- Closes the rear end of an indoor transport robot and takes knocks from feet and trolleys.
- Datum: middle of the foot, in the mounting plane; x across, y up, z outward, mm.
- Fixing: two M3 standoffs ending at z 0, x ±110, y 157. A lip 44 wide supports the foot; its top is at y 0 out to z 7, then slopes down to z 17.
- Four sensor eyes, 16 diameter, look out at y 110, x ±121 and ±147; their tips are at z 43.
- It bears a light bar 270 x 17 at y 143, with its plug at x 58.
- Casters sweep the space beyond x ±132, up to y 66.
- Above y 89 stand a 100 mm disc centred on x 234, z 11, and a guard whose flank follows x + z = -188.
- The upper shell's edge is at y 163, its inner face at z 46.
- 500 a year; tooling must be cheap.

At 500 a year with cheap tooling, a 3 mm ABS sheet vacuum formed on a single tool and then routed suits a cover of this size. ABS springs back from knocks that would dent thin steel.

The lower skirt is 232 wide, which leaves 16 to the casters' sweep on each side. From y 33 to 89 the cover widens in arcs of radius 56, still 5 clear of the sweep at y 66, to carry the sensor openings. These are 18 in diameter, 1 clear all round each eye.

Both ends are cut back at 45°, and pass the disc by 3.5 mm and the guard by about 1 mm. The walls lean 2° to leave the tool; edges are rounded to 10 and the foot to 20.

A flat flange rises to y 180. It bears the light bar, has a 14 mm hole for its plug, and ends 17 above the shell's edge, so no gap shows. The screw holes are 5 for M3, which gives 1 mm of adjustment each way.

The model, in FreeCAD:

```python
"""Rear cover."""

import math
import FreeCAD as App
import Part
from FreeCAD import Vector

FLOOR_GAP = 50
SKIN = 3  # wall of the formed covers
LEDGE_Z, ARCH_Z, FLANGE_Z = 182, 139, 230
COVER_EDGE_R, COVER_FOOT_R, COVER_DRAFT = 10, 20, 2  # the walls lean so that they leave the tool
END_DEPTH = 44
END_SKIRT = 116
END_ARCH_R = 56
END_SPAN, END_FLANGE = (-218, 185), (-176, 141)
COVER_HOLE, LIGHT_HOLE, TRIM_R = 5, 14, 5
COVER_SCREW_Z = 207
LIGHT_Z = 193
END_LIGHT_PLUG = 58
SONAR_Y = 134
SONAR_Z = 160
SONAR_PITCH = 26
SONAR_D = 16
EAR_Y = 110
END_FORM = (END_SPAN, END_SKIRT, END_ARCH_R, END_DEPTH)
BOTH = (1, -1)


def cover_body(span, skirt, arch_r, depth, inset):
    """A lower cover's swelling: a skirt between two caster arches. Y is up from its foot, Z outward."""
    left, right, half = span[0] + inset, span[1] - inset, skirt - inset
    arch, ledge = ARCH_Z - FLOOR_GAP + inset, LEDGE_Z - FLOOR_GAP - inset
    height, radius = depth - inset, arch_r + inset
    arch_x, arch_y = half + radius, arch - radius  # centre of the arches' rounding

    def outline(z):
        lean = z * math.tan(math.radians(COVER_DRAFT))
        return [Vector(x, y, z) for x, y in (
            (-half + lean, inset + lean), (half - lean, inset + lean),
            (half - lean, arch_y), (arch_x, arch + lean),
            (right - lean, arch + lean), (right - lean, ledge - lean),
            (left + lean, ledge - lean), (left + lean, arch + lean),
            (-arch_x, arch + lean), (-half + lean, arch_y))]

    low, high = outline(0), outline(height)
    round_sides = {2: arch_x, 8: -arch_x}
    faces = []
    for i in range(len(low)):
        j = (i + 1) % len(low)
        if i in round_sides:
            line = Part.LineSegment(low[i], high[i]).toShape()
            faces.append(line.revolve(Vector(round_sides[i], arch_y, 0), Vector(0, 0, -1), 90))
        else:
            faces.append(Part.Face(Part.makePolygon([low[i], low[j], high[j], high[i], low[i]])))
    rims = [[e for f in faces for e in f.Edges if abs(e.CenterOfMass.z - z) < 0.001] for z in (0, height)]
    faces += [Part.Face(Part.Wire(rim)) for rim in rims]
    skin = Part.makeCompound(faces)
    skin.sewShape()
    body = Part.makeSolid(skin.Shells[0])

    top = [e for e in body.Edges if e.CenterOfMass.z > height - 0.01]
    foot = min(top, key=lambda e: e.CenterOfMass.y)
    body = body.makeFillet(COVER_FOOT_R - inset, [foot])

    # The edges at which two faces meet at an angle: not those of the foot's and the arches' rounding
    creases = []
    for e in body.Edges:
        c = e.CenterOfMass
        smooth = abs(c.x) < 1 or abs(abs(c.x) - arch_x) < 0.01 or abs(c.y - arch_y) < 0.01
        if c.z > 1 and not smooth:
            creases.append(e)
    return body.makeFillet(COVER_EDGE_R - inset, creases)


def mitres(flange, depth):
    """What the cover's ends give up to the disc and the guard: a slant of 45 degrees that starts 10 beyond each end of the flange."""
    rise = depth - COVER_EDGE_R - SKIN - 1
    y = ARCH_Z - FLOOR_GAP - 16
    wedges = []
    for at, way in zip(flange, (-1, 1)):
        points = [Vector(at + way * x, y, z) for x, z in ((10, 0), (80, 0), (80, rise), (rise + 10, rise))]
        profile = Part.Face(Part.makePolygon(points + points[:1]))
        wedges.append(profile.extrude(Vector(0, LEDGE_Z - ARCH_Z + 32, 0)))
    return wedges


def lower_cover(form, flange, reliefs, screws, plug):
    ledge, top = LEDGE_Z - FLOOR_GAP, FLANGE_Z - FLOOR_GAP
    points = [Vector(x, y, 0) for x, y in (
        (flange[0] - 7, ledge - 1), (flange[1] + 7, ledge - 1), (flange[1] + 7, ledge), (flange[1], ledge),
        (flange[1], top), (flange[0], top), (flange[0], ledge), (flange[0] - 7, ledge))]
    upstand = Part.Face(Part.makePolygon(points + points[:1])).extrude(Vector(0, 0, SKIN))
    corners = [e for e in upstand.Edges
               if abs(e.CenterOfMass.z - SKIN / 2) < 0.01 and round(e.CenterOfMass.x) in flange]
    upstand = upstand.makeFillet(TRIM_R, corners)

    cover = cover_body(*form, 0).fuse(upstand).removeSplitter()
    cover = cover.cut(cover_body(*form, SKIN))
    for relief in reliefs:
        cover = cover.cut(relief)
    holes = [Part.makeCylinder(COVER_HOLE / 2, SKIN, Vector(x, COVER_SCREW_Z - FLOOR_GAP, 0)) for x in screws]
    holes.append(Part.makeCylinder(LIGHT_HOLE / 2, SKIN, Vector(plug, LIGHT_Z - FLOOR_GAP, 0)))
    return cover.cut(holes)


cover = lower_cover(END_FORM, END_FLANGE, mitres(END_FLANGE, END_DEPTH), (-EAR_Y, EAR_Y), END_LIGHT_PLUG)
sonars = [Part.makeCylinder(SONAR_D / 2 + 1, 2 * SKIN,
                            Vector(s * SONAR_Y + t * SONAR_PITCH / 2, SONAR_Z - FLOOR_GAP, END_DEPTH - 2 * SKIN))
          for s in BOTH for t in BOTH]

result = cover.cut(sonars).removeSplitter()
Part.show(result)
```
